- Rear support of a sheet-steel coolant tray that carries a machine's enclosure. There is one at each side, and two other legs stand at the front.
- Below: a steel plate 40 mm square, whose top is 70 mm above the shop floor. The M12 spindle of a levelling foot comes up through its middle and stands up to 25 mm above it.
- Above: the underside of the tray's 3 mm floor, 196.7 mm above the shop floor at the leg's axis. It falls 1.5 % toward the rear.
- Outer side: a lashing lug 40 mm wide and 52 mm high is joined to it, starting 62 mm above the plate. It ties the tray to the shipping skid.
- Load: the enclosure is estimated at 320 kg. On an uneven floor two legs may carry it all, 1.6 kN each.
- Wet with coolant at times.
- 200 a year.

A levelling spindle rises 25 mm inside the leg, so it has to be hollow. I use square tube, 40 × 40 × 4 mm, in S235. It matches the 40 mm plate, and its side, flat for 28 mm between the round corners, takes the lashing lug's weld.

The leg is 126.7 mm long on its axis, from the plate at 70 mm to the tray at 196.7 mm. Its top is sawn to the floor's fall of 1.5 %, or 0.86°. A square cut would leave a wedge of 0.6 mm across the tube, under a floor of only 3 mm. The lower end is square.

Under the enclosure's weight, strength is no concern: 1.6 kN on 548 mm² of steel is 3 N/mm². Two saw cuts make the part, with no other machining. It is welded to tray and plate, and coated together with the tray, which protects the welds from coolant as well.

The model, in CadQuery:

```python
"""Leg. The origin lies on its axis, on top of the plate, 70 mm above the shop floor; z points up and y to the rear."""

import cadquery as cq

PLINTH_Z = (15, 188)
TRAY_SHEET = 3
BACK = 1550
TRAY_Z = (PLINTH_Z[1], 410)
LEG = 40
LEG_WALL = 4
LEG_CORNER = 6
LEG_LOW = 58
LEG_PLATE_T = 12
LEG_POINTS = [(-957, 100), (710, 100), (-957, 965), (957, 965)]
TRAY_FALL = 0.015  # the tray's floor falls to the rear
LEG_TOP = TRAY_Z[0] + (BACK - TRAY_SHEET - LEG_POINTS[2][1]) * TRAY_FALL
top = LEG_TOP

height = top - LEG_LOW - LEG_PLATE_T  # on the leg's axis

bore = (
    cq.Workplane("XY")
    .rect(LEG - 2 * LEG_WALL, LEG - 2 * LEG_WALL)
    .extrude(top - LEG_LOW)
    .edges("|Z")
    .fillet(LEG_CORNER - LEG_WALL)
)

# everything above the sloping top end
above = (
    cq.Workplane("YZ")
    .polyline([
        (-LEG, height + LEG * TRAY_FALL),
        (LEG, height - LEG * TRAY_FALL),
        (LEG, top),
        (-LEG, top),
    ])
    .close()
    .extrude(LEG, both=True)
)

leg = (
    cq.Workplane("XY")
    .rect(LEG, LEG)
    .extrude(top - LEG_LOW)
    .edges("|Z")
    .fillet(LEG_CORNER)
    .cut(bore)
    .cut(above)
)

result = leg
```
